A motor drive's circuit board sits on a metal base and needs a lid that lets air through but keeps fingers out (IP20). Forty thousand are needed a year. Here x runs from the base's middle, y from its foot's outer face, z from its plate.

- Base: plate 118 mm long, to y 75.5; foot 3 mm thick, rising to z 22.4, with a notch in its top edge 36.6 mm long and 1.6 deep
- Fixing: M3 threads at x ±56, y 38.7; the plate's ends must stay open for mounting screws at y 27.4 and 50
- Board: 101 mm long; parts up to z 19.6
- Connectors: along the edge at y 75.5, from x -38.2 to 43.4, standing out past it; they rise from the board's top at z 6.6 to z 13.9 as far as x 2.9, to 19.6 from x 3.5 to 16.9, to 18.2 from x 19.3 to 29.1, and to 15.2 from x 31.4 on. The third one's plug has a latch on top, x 22.5 to 25.9, that needs room to lift
- Two 3 mm lamps: same edge, x -41.5, z 9.7 and 15
- USB socket and switch levers: at the end at negative x, y 12.5 to 46.5, z 7.8 to 15
- Air moves only by rising along x

A thin box with many openings suits sheet, and the volume pays for a progressive die. I use 5052-H32, 0.91 mm thick, which bends at a radius equal to its thickness.

The lid has a top, two ends and a front, and is open toward the foot. It therefore slides on from the connector edge, and the sockets pass through one stepped window. The inside of the top is at z 21, 1.4 mm above the tallest part.

It is 104 mm long, so the plate's ends stay free. Two tabs, 15 mm wide, reach out to the M3 threads between the mounting screws. A 36 mm tongue slides into the foot's notch with 0.3 mm at each end and places the far edge, while the two tab screws hold the lid down.

Air enters and leaves through end slots of 2 x 14 mm: fifteen at one end, and five beside the USB and switch window at the other. Relief cuts at corners and tabs let the bends form without tearing.

The part in build123d (millimetres):

```python
"""Cover. Here z runs from the tips of the base's fins, so the plate's face lies at z 11.1."""

import math
from build123d import *

BOARD_T = 1.6
DRIVE_L = 118
DRIVE_W = 75.5
FOOT_T = 3
FINS = 16
FIN_T = 1.1
FIN_H = 7.6
PLATE_T = 3.5
FIX_PITCH = 112
FIX_GAPS = (5, 10)  # the mounting holes fall between fins
COVER_L, COVER_TOP, COVER_T = 104, 33, 0.91
BEND_R = COVER_T
COVER_GAP = 0.3
CORNER_RELIEF = 0.2
TONGUE_L = 36
TAB_W, TAB_RELIEF, TAB_HOLE_D = 15, 1, 3.2
VENT_W, VENT_L, VENT_Z, VENT_PITCH = 2, 14, 21.7, 3.9
VENTS, VENT_Y = 15, 11
TOP_VENTS, TOP_VENT_Y = 5, 49.4
USB_WINDOW = (12, 26.6, 18.4, 29.4)  # y0, y1, z0, z1
SWITCH_WINDOW = (46.8, 20.3)  # it goes on to this y, with its sill at this z
PORT_Z = 17.3  # sill of the connector window
PORT_STEPS = ((-38.7, 26.2), (3.1, None), (18.2, 29.6), (22.1, None), (26.3, 29.6), (43.9, PORT_Z))  # x, height; None runs through the bend
LATCH_NOTCH_Y = 72
WINDOW_R = 0.4
LAMP_X = -41.5
LAMP_HOLE_D = 3.5
LAMP_HEIGHTS = (3.1, 8.4)  # green and red, over the board
SPACER_L = 5
PLATE_Z = FIN_H + PLATE_T
FIN_PITCH = (DRIVE_W - FOOT_T) / FINS
GAP_Y = [FOOT_T + k * FIN_PITCH + (FIN_PITCH - FIN_T) / 2 for k in range(FINS)]
TAB_Y = (GAP_Y[FIX_GAPS[0]] + GAP_Y[FIX_GAPS[1]]) / 2
TAB_HOLES = [(side * FIX_PITCH / 2, TAB_Y) for side in (-1, 1)]
BOARD_Z = PLATE_Z + SPACER_L
BOARD_TOP = BOARD_Z + BOARD_T
BEND_OUT = BEND_R + COVER_T


def bent(points, radii):
    """Lines and arcs through the points; the first and the last are ends."""
    points, edges = [Vector(p) for p in points], []
    here = points[0]
    for before, corner, after, radius in zip(points, points[1:], points[2:], radii):
        a, b = (before - corner).normalized(), (after - corner).normalized()
        half = math.radians(a.get_angle(b)) / 2
        start = corner + a * (radius / math.tan(half))
        if (start - here).length > 1e-6:
            edges.append(Edge.make_line(here, start))
        here = corner + b * (radius / math.tan(half))
        if radius:
            edges.append(Edge.make_three_point_arc(start, corner + (a + b).normalized() * (radius / math.sin(half) - radius), here))
    return edges + ([Edge.make_line(here, points[-1])] if (points[-1] - here).length > 1e-6 else [])


def outline(corners):
    """A face from corners (x, y) or (x, y, radius)."""
    points = [Vector(c[0], c[1]) for c in corners]
    radii = [c[2] if len(c) > 2 else 0 for c in corners]
    edges = bent([points[-1], *points, points[0]], radii)
    a, b = edges[-1] @ 0, edges[0] @ 1
    face = Face(Wire(edges[1:-1] + ([Edge.make_line(a, b)] if (a - b).length > 1e-6 else [])))
    return face if face.normal_at().Z > 0 else -face


def rectangle(x0, x1, y0, y1, radius=0):
    return [(x0, y0, radius), (x1, y0, radius), (x1, y1, radius), (x0, y1, radius)]


def block(x0, x1, y0, y1, z0, z1):
    return Solid.make_box(x1 - x0, y1 - y0, z1 - z0, Plane((x0, y0, z0)))


def port_corners(through):
    """The connector window, as x and z; the parts that run through the bend end at the given height."""
    corners, last = [], PORT_Z
    for x, high in PORT_STEPS:
        high = high or through
        corners += [(x, last, WINDOW_R), (x, high, WINDOW_R)]
        last = high
    return corners


def end_window_corners():
    """The window for the tuning port and the switch, as y and z."""
    (a, b, low, top), (c, sill) = USB_WINDOW, SWITCH_WINDOW
    return [(y, z, WINDOW_R) for y, z in ((a, low), (b, low), (b, sill), (c, sill), (c, top), (a, top))]


end, t, top = COVER_L / 2, COVER_T, COVER_TOP
back, hem = FOOT_T + COVER_GAP, PLATE_Z + COVER_GAP
corner_x, corner_y = end - BEND_OUT - CORNER_RELIEF, DRIVE_W - BEND_OUT - CORNER_RELIEF
with BuildPart() as cover:
    # Top and both end walls
    with BuildSketch(Plane.XZ.offset(-back)):
        half = [(end - t, top - t, BEND_R), (end - t, hem), (end, hem), (end, top, BEND_OUT)]
        add(outline(half + [(-x, *rest) for x, *rest in reversed(half)]))
    extrude(amount=-(DRIVE_W - t - COVER_GAP - back))
    add(block(-end, end, corner_y, DRIVE_W, top - BEND_OUT, top), mode=Mode.SUBTRACT)
    # Front wall, which laps over the end walls
    with BuildSketch(Plane.YZ):
        add(outline([(corner_y, top), (corner_y, top - t), (DRIVE_W - t, top - t, BEND_R), (DRIVE_W - t, hem), (DRIVE_W, hem), (DRIVE_W, top, BEND_OUT)]))
    extrude(amount=corner_x, both=True)
    add(block(-end, end, DRIVE_W - t, DRIVE_W, hem, top - BEND_OUT - CORNER_RELIEF))
    # Tongue, in the notch of the foot
    add(block(-TONGUE_L / 2, TONGUE_L / 2, COVER_GAP, back, top - t, top))
    # Screw tabs between relief slots
    root = PLATE_Z + BEND_OUT
    add(block(-end, end, TAB_Y - TAB_W / 2 - TAB_RELIEF, TAB_Y + TAB_W / 2 + TAB_RELIEF, PLATE_Z, root + CORNER_RELIEF), mode=Mode.SUBTRACT)
    with BuildSketch(Plane.XZ.offset(-TAB_Y)):
        add(outline([(end, root + 1), (end - t, root + 1), (end - t, PLATE_Z, BEND_OUT), (DRIVE_L / 2, PLATE_Z), (DRIVE_L / 2, PLATE_Z + t), (end, PLATE_Z + t, BEND_R)]))
        mirror(about=Plane.YZ)
    extrude(amount=TAB_W / 2, both=True)
    with Locations(*[(x, y, PLATE_Z + t) for x, y in TAB_HOLES]):
        Hole(TAB_HOLE_D / 2, t)
    # Vents and windows
    with BuildSketch(Plane.YZ.offset(end)):
        with Locations(*[(VENT_Y + k * VENT_PITCH, VENT_Z) for k in range(VENTS)]):
            SlotOverall(VENT_L, VENT_W, rotation=90)
    extrude(amount=-t, mode=Mode.SUBTRACT)
    with BuildSketch(Plane.YZ.offset(-end)):
        with Locations(*[(TOP_VENT_Y + k * VENT_PITCH, VENT_Z) for k in range(TOP_VENTS)]):
            SlotOverall(VENT_L, VENT_W, rotation=90)
        add(outline(end_window_corners()))
    extrude(amount=t, mode=Mode.SUBTRACT)
    with BuildSketch(Plane.XZ.offset(-DRIVE_W)):
        add(outline(port_corners(top + 1)))
        with Locations(*[(LAMP_X, BOARD_TOP + h) for h in LAMP_HEIGHTS]):
            Circle(LAMP_HOLE_D / 2)
    extrude(amount=BEND_OUT, mode=Mode.SUBTRACT)
    with BuildSketch(Plane.XY.offset(top)):
        add(outline(rectangle(PORT_STEPS[3][0], PORT_STEPS[4][0], LATCH_NOTCH_Y, DRIVE_W, WINDOW_R)))
    extrude(amount=-t, mode=Mode.SUBTRACT)

result = cover.part
```
